When a caster is parked, this part stops its swivel. It lies on a rocker's flat web, 33 mm wide and ending 17.5 mm behind the rocker's pivot line, on two 3 mm rivets 13 mm behind that line and 23 mm apart. Parking swings the rocker 11° and raises the part's front into a fixed ring 57 mm across, whose axis crosses the part's plane 39 mm (released) to 43 mm (parked) ahead of the pivot line. The ring has 16 notches, 5.4 mm wide, open outward, with roots at 22.7 mm radius; between them is solid steel, and the foot must be able to finish its stroke even if the part lands there. A 13 mm wide pedal nose comes down on the web from 13 mm behind the pivot line rearward. A dragged wheel twists the lock with 17 N m. Make 200,000 a year.

If it may land on solid steel it has to give, then snap into the next notch. That makes it a flat spring: 0.8 mm hard spring strip, pierced and blanked in one compound die, tumbled, zinc plated and baked. With no bends, the strip can be used at full hardness.

Two teeth share the load. At about 25 mm radius 17 N m is 680 N, or 340 N each once both bear. They are 4.3 mm wide, which leaves 1.1 mm in a notch, and each points at the swivel axis, 11.25° either side of the middle, so they fit neighbouring notches. Their tips are 16 mm ahead of the pivot line and pass outside the notch roots.

Behind the teeth the leaf widens to 32 mm, so that bending is spread along it and the rivets sit well apart. A notch 14 mm wide at the back lets the pedal's nose down onto the web.

CAD program (FreeCAD, mm):

```python
"""Catch leaf."""

import FreeCAD as App
import Part
from FreeCAD import Vector
from math import cos, radians, sin

TEETH = 16
HOLE_PLAY = 0.2
LEAF_T, LEAF_W, LEAF_NOTCH = 0.8, 32, (12.5, 14)  # the notch lets the pedal down onto the rocker
CATCH_L, CATCH_W, CATCH_DEPTH, CATCH_PITCH = 16, 4.3, 6.5, 9.8  # two teeth; an outer flank bears first, and draws the leaf into the notch
LEAF_RIVET_D, LEAF_RIVET_AT, LEAF_RIVET_PITCH = 3, 13, 23
LEAF_TO = LEAF_RIVET_AT + 1.5 * LEAF_RIVET_D
LEAF_RIVETS = [(LEAF_RIVET_AT, side * LEAF_RIVET_PITCH / 2) for side in (-1, 1)]


def polar(length, angle):
    return Vector(length * cos(radians(angle)), length * sin(radians(angle)), 0)


def rounded(corners):
    """A plate from corners (x, y, radius)."""
    points = [Vector(x, y, 0) for x, y, r in corners]
    plate = Part.Face(Part.makePolygon(points + points[:1])).extrude(Vector(0, 0, LEAF_T))
    for x, y, r in corners:
        middle = Vector(x, y, LEAF_T / 2)
        edge = min(plate.Edges, key=lambda e: e.CenterOfMass.distanceToPoint(middle))
        plate = plate.makeFillet(r, [edge])
    return plate


def symmetric(half):
    return rounded([(x, -y, r) for x, y, r in half] + half[::-1])


def leaf(front):
    """The whole leaf: the front it is given, and the root with its notch."""
    notch, side = LEAF_NOTCH[1] / 2, LEAF_W / 2
    return symmetric([*front, (LEAF_RIVET_AT - 6, side, 4), (LEAF_TO, side, 2), (LEAF_TO, notch, 1), (LEAF_NOTCH[0], notch, 1)])


def catch_leaf():
    """Its teeth point at the swivel axis, and it tapers to them, so that it bends evenly."""
    tip, flank, across = Vector(-CATCH_L, CATCH_PITCH / 2, 0), polar(CATCH_DEPTH, 180 / TEETH), polar(CATCH_W / 2, 90 + 180 / TEETH)
    tooth = [(tip - across + flank, 2), (tip - across, 0.5), (tip + across, 0.5), (tip + across + flank, 4)]
    return leaf([(at.x, at.y, r) for at, r in tooth])


result = catch_leaf()
for x, y in LEAF_RIVETS:
    result = result.cut(Part.makeCylinder((LEAF_RIVET_D + HOLE_PLAY) / 2, LEAF_T, Vector(x, y, 0)))

Part.show(result)
```
